A camera and a lamp look out through the soft nose of a small robot. When someone wipes the lens they push on it with perhaps 5 N, straight back, and the soft nose cannot resist that. This part has to, and pass the push to the circuit board.

From the nose's rear face, on the axis:
- Camera body 5 × 5 × 1.5 mm, its four corners rounded to 0.8 mm, front face 14 mm ahead, centre 0.9 mm below. Its flat cable leaves over the top.
- Lamp 4.2 mm right and 2.6 mm below. Its flange is 2.6 mm across and 0.6 thick, front face also 14 mm ahead, with two leads behind.
- The board's top face passes 6.5 mm above the datum and falls 40 degrees forward, ending 17 mm down the slope. It is 0.8 mm thick and has two 1 mm holes, 15.4 mm down the slope and 1.6 either side.

We build 50 a year, indoors, dry.

Five newtons straight back meet a board that rises rearward, so part of the push presses the bracket onto the board and 5 × cos 40° = 3.8 N slides it along. Two 0.8 mm pins in the board's holes take that at 3.8 MPa, which is little for a printed resin.

The pins don't stop the bracket from tipping back, so it must never go in without glue. The push passes 2.7 mm above the middle of the foot, and 5 × 2.7 = 13.5 N·mm lifts the foot's front edge. Under the camera the foot is 6.6 mm wide and 1.85 mm long, so the glue sees 13.5 / (6.6 × 1.85² / 6) = 3.6 MPa at that edge. Epoxy on roughened, degreased faces bears that.

The camera sits in a 5.1 mm pocket with 1.2 mm of wall behind it. The bracket stops 1 mm above the axis, below the camera's top edge, so the flat cable passes over. A lower shoulder on the right gives the lamp's flange a flat to bear on, with a 1.2 mm hole for its leads.

The foot is cut to the board's slope, to be bonded flat. A sloped foot, pins and a square pocket in a piece under 10 mm are awkward to mill. It is printed with the pocket facing up, clear of supports.

CAD program (FreeCAD, mm):

```python
"""Camera bracket. Pinned and bonded on the main board. Camera and lamp bear on it, so that wiping them doesn't push them in."""

import math
import FreeCAD as App
import Part
from FreeCAD import Vector

GRIP = 0.2  # half the distance from the board's front end to the foot
PLAY = 0.2  # across the pins in the board's holes; the camera has half of it in its pocket
SLOPE, SLOPE_Z = 40, 6.5  # the board's top face: its angle, and its height at the nose's rear face
SLOPE_PLANE = App.Placement(Vector(0, 0, SLOPE_Z), App.Rotation(Vector(0, 1, 0), -SLOPE))
BOARD_T = 0.8
MAIN_OUTLINE = [(-3.6, 8.4), (-12.6, 8.4), (-17, 5.8)]  # half of the main board, on the slope
CAMERA_X, CAMERA_Z = -14, -0.9  # front of its body
CAMERA_W = 5
CAMERA_T = 1.5
LAMP_Y = 4.2
LAMP_Z = -2.6
LAMP_FLANGE_D = 2.6
LAMP_FLANGE_T = 0.6
BRACKET_T, BRACKET_CHEEK, BRACKET_TOP = 1.2, 0.7, 1  # wall behind the camera (the lamp's is 0.3 thicker), cheek beside it, and height of the top above the axis
BRACKET_PINS, BRACKET_PIN_D = [(-15.4, -1.6), (-15.4, 1.6)], 1  # holes in the main board


def rod(a, b, d):
    """A round bar, or the tool for a hole, from a to b."""
    return Part.makeCylinder(d / 2, (b - a).Length, a, b - a)


def along_x(x0, x1, place, d):
    return rod(Vector(x0, *place), Vector(x1, *place), d)


face, back, cheek = CAMERA_X + LAMP_FLANGE_T, CAMERA_X + CAMERA_T + BRACKET_T, CAMERA_W / 2 + PLAY / 2 + BRACKET_CHEEK
floor = SLOPE_PLANE.multVec(Vector(MAIN_OUTLINE[-1][0] + 2 * GRIP, 0, 0))
walls = []
for y0, y1, top, end in ((-cheek, cheek, BRACKET_TOP, back), (0, LAMP_Y + LAMP_FLANGE_D / 2, LAMP_Z + LAMP_FLANGE_D / 2 + 0.2, face + BRACKET_T + 0.3)):
    outline = [(floor.x, floor.z), (end, SLOPE_Z + end * math.tan(math.radians(SLOPE))), (end, top), (face, top), (face, floor.z + 0.5)]
    points = [Vector(x, y0, z) for x, z in outline]
    walls.append(Part.Face(Part.makePolygon(points + points[:1])).extrude(Vector(0, y1 - y0, 0)))
bracket = walls[0].fuse(walls[1]).removeSplitter()

pocket_w = CAMERA_W + PLAY / 2
pocket = Part.makeBox(CAMERA_T, pocket_w, pocket_w, Vector(CAMERA_X, -pocket_w / 2, CAMERA_Z - pocket_w / 2))  # the camera's pocket
pocket = pocket.makeFillet(0.8, [e for e in pocket.Edges if e.BoundBox.YLength < 0.01 and e.BoundBox.ZLength < 0.01])
bracket = bracket.cut(pocket)
bracket = bracket.cut(along_x(CAMERA_X, back, (LAMP_Y, LAMP_Z), 1.2))  # for the lamp's leads

pins = [rod(SLOPE_PLANE.multVec(Vector(x, y, 0)), SLOPE_PLANE.multVec(Vector(x, y, -BOARD_T)), BRACKET_PIN_D - PLAY) for x, y in BRACKET_PINS]
bracket = bracket.multiFuse(pins).removeSplitter()

result = bracket
Part.show(result)
```
